Unlocking a breaker's key lock must push aside the plate that shuts the racking crank's opening, and this pin on the front lever does it, 1,500 a year in dry cabinets. Taking the lever's right face as zero, the lever is 2.5 mm thick with a 5.0 mm hole, a 4 mm link with a 4.5 mm hole turns on the same pin centred 7.2 mm to the left, and the plate hangs 7.75 mm to the right. Along the frame the pin's axis travels from y = 7.75 to 24.25 mm and must take the plate from y = 12 to 27 mm against 10 N, never dipping to the floor 6 mm below its lowest position; with the key forced, the link pulls with 176 N.

The pin's thick end decides the plate's stroke. To reach y = 27 from an axis at 24.25 it needs a radius over 2.75 mm; to stay off the resting plate at y = 12 it needs less than 4.25 mm. A diameter of 7 mm leaves 0.75 mm at both ends and 2.5 mm above the floor. It is 11 mm long, so it passes the plate's line by about 3 mm.

The rest is turned in the same piece of 11SMnPb30 and zinc-plated. The 7 mm end stops against the lever, and a 5.04 mm seat presses into its hole. That seat is 5 mm long, twice the lever's thickness, so its free half keeps the link away from the lever. The link turns on 4.3 mm with 0.4 mm of end play, held by a clip in a 3.2 mm groove.

A forced key bends the pin most if the plate jams, since nothing else holds the lever against the link. At the lever's right face the 5.04 mm seat then sees 176 × 7.75 / 12.6 mm³ = 108 MPa, and on the link's side 176 × 4.7 / 12.6 mm³ = 66 MPa. Cold-drawn bar, which yields at about 400 MPa, bears both.

The part in CadQuery (millimetres):

```python
"""Cam pin. z = 0 is the thick end's free face and z runs to the left; the lever's right face is at z = 11."""

import cadquery as cq

SHEET = 2.5
END_PLAY = 0.4
BREAK = 0.3
SMALL_PIN = 4.3
STUD_PRESS = 5.04
SMALL_CLIP = (3.2, 7, 0.6)  # DIN 6799 groove, outside, thickness
SMALL_GROOVE = (SMALL_CLIP[0], SMALL_CLIP[2] + 0.05)
LINK_T = 4
SMALL_TIP = (SMALL_PIN, 1.2)
LINK_PIN = [(STUD_PRESS, 2 * SHEET), (SMALL_PIN, LINK_T + END_PLAY), SMALL_GROOVE, SMALL_TIP]
CAM_PIN = [(7, 11), *LINK_PIN]  # diameter, length; the first step is the thick end, which pushes the plate


d, length = CAM_PIN[0]
pin = cq.Workplane("XY").circle(d / 2).extrude(length)
for d, length in CAM_PIN[1:]:
    pin = pin.faces(">Z").workplane().circle(d / 2).extrude(length)

result = pin.faces(">Z").edges().chamfer(BREAK)
```
